Each bearing of a 45 kW motor has a cap on its rotor side, which keeps the grease out of the winding. One design should serve both ends. Distances count from the shield's joint face.

- Housing bore 150.02 mm. The bearing's outer ring starts 7 mm inside it at the drive end and 8 mm at the fan end.
- At the drive end the cap keeps the ring from moving inward, with 0.2 mm of play. At the fan end the ring stays free.
- Four M8 bolts come through the shield at 45° on an 86 mm radius and reach up to 13.5 mm past the joint.
- Grease arrives through an 8 mm hole at the top, on the same radius.
- The shaft is 82 mm thick and turns at 2,965 rpm.
- Load: the 70 kg rotor if the motor is tipped on end, 690 N.
- Room on the rotor side: 220 mm across, 40 mm deep. The fan-end cap gets there on the rotor, through the stator's 210 mm bore, so the cap must be smaller than that.
- 8,000 caps a year.

One cap can serve both ends because the fan-end bearing sits 1 mm deeper. A spigot 6.8 mm long leaves 0.2 mm at the drive bearing and 1.2 mm at the other.

The cap is sand cast in iron, then turned in one chucking, so that spigot and bore share an axis. The bore is 82.6 mm and clears the shaft by 0.3 mm: close enough to hold grease back, without rubbing.

Inside the spigot lies a hollow of about 65 mm radius, where the grease gathers before it passes through the bearing. Four inlets are cast in, a quarter turn apart. One of them meets the grease hole whichever way the cap is bolted on.

The rim is 14 mm thick and tapped right through, so the bolts find at least 13 mm of thread and don't stand out toward the rotor. Each carries 690 / 4 = 170 N, which is little for M8. The floor between rim and bore is 8 mm thick.

CAD program (build123d, mm):

```python
"""Inner cap. Keeps a bearing's grease from the winding, and at the drive end holds its outer ring"""

from build123d import *

STOCK, DRAFT = 3, 2  # on castings
FRONT = -88
BEARING = (70, 150, 35)
DRIVE_BEARING_X = FRONT + 7
END_PLAY = 0.2
CAP_GAP = 0.3
CAP_R = 95
CAP_BOLT_R = 86
CAP_SPIGOT_R = BEARING[1] / 2 - 0.05
INNER_SPIGOT, INNER_CAP_T, SHOULDER_D = DRIVE_BEARING_X - FRONT - END_PLAY, 14, 82
DOWN = (Align.CENTER, Align.CENTER, Align.MAX)


def outline(*points):
    """A polygon; a third number rounds that corner."""
    with BuildSketch() as shape:
        Polygon(*[point[:2] for point in points], align=None)
        for u, v, radius in (point for point in points if len(point) == 3):
            fillet(shape.vertices().sort_by_distance((u, v, 0))[0], radius)
    return shape.sketch


def turned(*points, mode=Mode.ADD):
    """Revolves an outline of (radius, height) about Z."""
    revolve(Plane.XZ * outline(*points), Axis.Z, mode=mode)


def drilled(*sets):
    """Sinks sets of holes, each given as (places, diameter, depth)."""
    add([place * Cylinder(d / 2, depth, align=DOWN, mode=Mode.PRIVATE) for places, d, depth in sets for place in places], mode=Mode.SUBTRACT)


def diagonals(radius, z):
    return [Pos(0, 0, z) * place for place in PolarLocations(radius, 4, 45).local_locations]


def inner_cap_casting():
    low, top = -INNER_SPIGOT - STOCK, INNER_CAP_T
    with BuildPart() as cap:
        turned((66, low), (77.5, low), (78, -STOCK, 2), (CAP_R + 4, -STOCK), (CAP_R + 3, top, 3), (70, top), (64, top - 3),
               (38.5, top - 3), (39, 3), (65, 3, 4))
        with BuildSketch(Plane.XY.offset(low)), PolarLocations(73, 4):  # one inlet meets the grease way, however the cap is bolted
            RectangleRounded(38, 14, 5)
        extrude(amount=4.5 - low, taper=DRAFT, mode=Mode.SUBTRACT)
    return cap.part


bore = SHOULDER_D / 2 + CAP_GAP
with BuildPart() as cap:
    add(inner_cap_casting())
    turned((bore, -INNER_SPIGOT), (CAP_SPIGOT_R, -INNER_SPIGOT), (CAP_SPIGOT_R, 0), (110, 0), (110, 20), (bore, 20), mode=Mode.INTERSECT)
    drilled((diagonals(CAP_BOLT_R, INNER_CAP_T), 8, INNER_CAP_T))

result = cap.part
```
